- Carries the solenoid and return spring of a trip latch, between two frame plates; 1,000 a year.
- Datum: the latch's pivot, in the middle plane; x right, y rearward, z up.
- Frame plates: inner faces x ±36, 4 mm thick, rear edge y 40. Each has slots 20.2 long x 10.2 high at y -45 and 10, z -33.
- Solenoid: x -10.1, y -62, hanging below; case 38 mm in diameter, shoulder at z -38, neck M16 x 1.5, 10 mm long. It pushes up with 45 N, 90 N at peak.
- Spring: 14 mm outside, 20 N, at x -10.1, y 26, its foot at z -32.
- A position flag at x 12.6 to 14.6 pivots on the shelf by a fork with a 10.2 mm gap, centred at y -78, z -33. It touches as far forward as y -80.
- Sealed, dry SF6.

Solenoid, spring and flag all need a fixed place in the frame, so one plate carries them. It is laser-cut from 10 mm bright-drawn S235 flat bar, which is never over size and at most 0.09 mm under. Hot-rolled plate can be 0.3 mm or more too thick, and would then not enter the fork or the slots. The bar fills the flag's fork and the frame slots with 0.2 to 0.3 mm of play, and gives the solenoid's neck thread over its full 10 mm.

Two tenons on each side, 20 mm wide, enter the frame plates and end flush with their outer faces. Once the frame is bolted up, the shelf is trapped without screws or welds.

The body is 72 mm wide, to fit between the plates, and runs from y -84 to 38. The front edge covers the solenoid's case, which reaches -81 mm, and gives the flag's fork a surface to ride on. The rear edge leaves nearly 5 mm of steel behind the spring's pocket.

That pocket is 14.5 mm across and 4 mm deep. It puts the spring's foot at the right height and stops it walking when the latch snaps over.

The model, in build123d:

```python
"""Trip shelf. Tenoned into both frame plates. The origin is in its top, under the latch's pivot."""

from collections import namedtuple
from build123d import *

Spring = namedtuple("Spring", "outside wire coils free fitted")
FRAME_W = 72
FRAME_T = 4
LEVER_T = 8
ROLLER_W = 11
ROLLER_OFF = 0.6
PROP_X = -LEVER_T / 2 - ROLLER_OFF - ROLLER_W / 2
TRIP_ARM = 62
RESET_ARM = 26
ACTUATOR_D = 38
ACTUATOR_THREAD = 16
SHELF_T = 10
SHELF_TENONS = (-45, 10)
RESET_SPRING = Spring(14, 1.2, 6, 38, 26)  # 20 N
CUT = Mode.SUBTRACT
ACROSS = {"x": (Plane.YZ, 1), "y": (Plane.XZ, -1), "z": (Plane.XY, 1)}


def slab(sketch, axis, span, mode=Mode.ADD):
    """A sketch extruded along an axis over a span. It is drawn in (y, z), (x, z) or (x, y)."""
    plane, sign = ACROSS[axis]
    extrude(plane.offset(sign * min(span)) * sketch, abs(span[1] - span[0]), dir=plane.z_dir * sign, mode=mode)


def block(x, y, z, mode=Mode.ADD):
    with Locations((sum(x) / 2, sum(y) / 2, sum(z) / 2)):
        Box(*(abs(b - a) for a, b in (x, y, z)), mode=mode)


def boss(d, axis, span, centres=((0, 0),), mode=Mode.ADD):
    with BuildSketch() as circles:
        with Locations(*centres):
            Circle(d / 2)
    slab(circles.sketch, axis, span, mode)


def drill(d, axis, span, centres=((0, 0),)):
    boss(d, axis, span, centres, CUT)


def oblong(w, h, centres=((0, 0),), r=0):
    """Rectangles with corner radius r; at half the width they are slots."""
    with BuildSketch() as shapes:
        with Locations(*centres):
            if 2 * r == min(w, h):
                SlotOverall(max(w, h), min(w, h), rotation=90 * (h > w))
            elif r:
                RectangleRounded(w, h, r)
            else:
                Rectangle(w, h)
    return shapes.sketch


span = (-SHELF_T, 0)
with BuildPart() as shelf:
    block((-FRAME_W / 2, FRAME_W / 2), (-TRIP_ARM - ACTUATOR_D / 2 - 3, RESET_ARM + 12), span)
    slab(oblong(FRAME_W + 2 * FRAME_T, 20, [(0, y) for y in SHELF_TENONS]), "z", span)
    drill(ACTUATOR_THREAD, "z", span, [(PROP_X, -TRIP_ARM)])
    drill(RESET_SPRING.outside + 0.5, "z", (-4, 0), [(PROP_X, RESET_ARM)])

result = shelf.part
```
